A 19.8 mm shaft links the two diaphragms of an acid pump and slides 16 mm at 306 cycles a minute, sometimes dry. It needs a bearing in the PTFE body, in a 26 mm hole with a recess 30 mm in diameter and 4 mm deep at each end. Measured from the middle of the hole, the recesses' steps are at ±30.2 mm and the chamber floors at ±34.2 mm; plates on the shaft strike those floors and must not touch the bearing, and sealing rings on the shaft run up to 17.5 mm from the middle. Either chamber can be 4.1 bar above the other, which pushes the bearing endways with 0.41 x π/4 x (26² - 20²) = 89 N, and acids at 5 to 100 °C surround it. Build rate: 500 a year, one in each pump.

Running dry in acid, with no metal near, suits PTFE: it needs no lubricant, and it grows with the PTFE body when hot. The bush is turned.

It has to stay put under 89 N from either side. A 29.5 mm flange bears on one step. At the other end a barb, 26.6 mm across, snaps out behind the second step with 0.3 mm of end play. Its edge carries 89 / (π/4 x (26.6² - 26²)) = 3.6 MPa at most, because the press fit of 0.08 mm helps.

For the barb to pass the 26 mm hole, its end must give. The bore is therefore opened from 20 to 22 mm and more there, which leaves about 2 mm of wall under the barb, and the outside tapers to 25.1 mm as a lead-in. The wider bore starts 24 mm from the middle, beyond the sealing rings' reach.

Both ends stop 0.5 mm below the chamber floors, so the plates strike the body and not the bush.

The part in OpenSCAD (millimetres):

```openscad
// Shaft bush. Caught in the body between its flange and a barb.

$fn = 96;

BODY_W = 106;
JOINT = BODY_W / 2;
THROW = 8;
WEB = 0.8;
INNER_T = 10;
SHAFT_D = 20;
BUSH_D = 26;
PRESS = 0.08;
BUSH_WELL_D = 30;
BUSH_WELL_H = 4;
BARB = 0.3;
SHOULDER = JOINT - WEB - INNER_T;
WET_FLOOR = SHOULDER - THROW;

// A round piece about Z from the corners [diameter, z] of its section.
module turned(corners) {
    rotate_extrude()
        polygon([for (c = corners) [c[0] / 2, c[1]]]);
}

d = BUSH_D + PRESS;
flange = BUSH_WELL_D - 0.5;
end = WET_FLOOR - 0.5;
step = WET_FLOOR - BUSH_WELL_H;

turned([
    [SHAFT_D, -end],
    [flange, -end],
    [flange, -step],
    [d, -step],
    [d, step + 0.3],
    [BUSH_D + 2 * BARB, step + 0.3],
    [BUSH_D + 2 * BARB, step + 1],
    [d - 1, end],
    [SHAFT_D + 3, end],
    [SHAFT_D + 2, step - 4],
    [SHAFT_D, step - 6]
]);
```
